- Holds the two side walls of a tracked underwater chassis apart. The walls' inner faces are 528 mm apart.
- At two of its three places in the chassis, a wheel pivot with a round tail of 25.6 mm enters each end by 36 mm.
- Worst load: all the laden weight on one pair of pivots, 2.1 kN upward at each, 101 mm outside the tube's end.
- A sheet guard lies flat against the underside, held by M4 screws at the middle and 170 mm to each side. Nothing may stand proud there.
- Fresh water and silt; the part is welded in.
- 180 a year, one piece for all three places.

A square tube gives flat faces for the guard and the welds, and its bore can take the pivot's tail. A 30 × 30 × 2 mm tube in S355 has a 26 mm bore, which leaves the 25.6 mm tail 0.4 mm of play. That is nominal: the seam inside a welded tube can stand higher than this, and stock tube may be 0.5 mm under size. So the seam is ground flush for 40 mm at each end, and a 25.6 mm plug must go in 36 mm deep before the tube is welded in. A tube 0.5 mm under size has a bore of only 25.5 mm, so there the middles of the flats are ground too, until the plug goes in.

The pivots bend the tube with 2.1 kN × 101 mm = 212 N m along its whole length. The weakest sections are at the screw holes in the underside, where the modulus falls to about 1,590 mm³. That gives 133 MPa, well under the yield of 355 MPa.

The wall of 2 mm holds fewer than three turns of an M4 thread, so each screw gets a blind rivet nut in a 6 mm hole. The holes are countersunk to 7 mm, so the nuts' heads lie flush and the guard sits flat. The tube is sawn square to 528 mm. Two places need the pivots and one doesn't, but one piece serves all three.

CAD program (build123d, mm):

```python
"""Cross tube."""

from collections import namedtuple
from functools import cache
from build123d import *

HALF = 264  # half the tube's length: from its middle to the inner face of a side wall
RIVET_NUT_D = 6
RIVET_NUT_HEAD = 7
GUARD_SCREW_X = (-170, 0, 170)
TUBE = 30
TUBE_WALL = 2
TUBE_R = 3
PITCH = {3: 0.5, 4: 0.7, 5: 0.8, 6: 1, 8: 1.25, 10: 1.5, 12: 1.75, 16: 1.5, 20: 1.5, 25: 1.5, 32: 1.5}
UP = (0, 0, 1)
ON_BASE = (Align.CENTER, Align.CENTER, Align.MIN)
Drilled = namedtuple("Drilled", "at along d depth kind")  # kind: clear, reamed, sunk (for a rivet nut), tapped (through) or blind (tapped)


def drill(holes):
    """Sinks holes into the part being built; a blind thread has three pitches of core hole and the drill's point under it."""
    for hole in holes:
        with Locations(Plane(hole.at, z_dir=hole.along)):
            Cylinder(hole.d / 2, hole.depth, align=ON_BASE, mode=Mode.SUBTRACT)
            if hole.kind == "sunk":
                Cone(RIVET_NUT_HEAD / 2, 0, RIVET_NUT_HEAD / 2, align=ON_BASE, mode=Mode.SUBTRACT)
            if hole.kind == "blind":
                core, deep = (hole.d - PITCH[hole.d]) / 2, hole.depth + 3 * PITCH[hole.d]
                Cylinder(core, deep, align=ON_BASE, mode=Mode.SUBTRACT)
                with Locations((0, 0, deep)):
                    Cone(core, 0, 0.6 * core, align=ON_BASE, mode=Mode.SUBTRACT)


def tube_section(plane, w, h, r=TUBE_R, wall=TUBE_WALL):
    with BuildSketch(plane) as section:
        RectangleRounded(w, h, r)
        offset(amount=-wall, mode=Mode.SUBTRACT, kind=Kind.INTERSECTION)
    return section.sketch


def for_rivet_nuts(along, places, kind="sunk"):
    return [Drilled(at, along, RIVET_NUT_D, TUBE_WALL, kind) for at in places]


CROSS_TUBE_HOLES = for_rivet_nuts(UP, [(x, 0, -TUBE / 2) for x in GUARD_SCREW_X])


@cache
def make_cross_tube():
    with BuildPart() as tube:
        extrude(tube_section(Plane.YZ, TUBE, TUBE), amount=HALF, both=True)
        drill(CROSS_TUBE_HOLES)
    return tube.part


result = make_cross_tube()
```
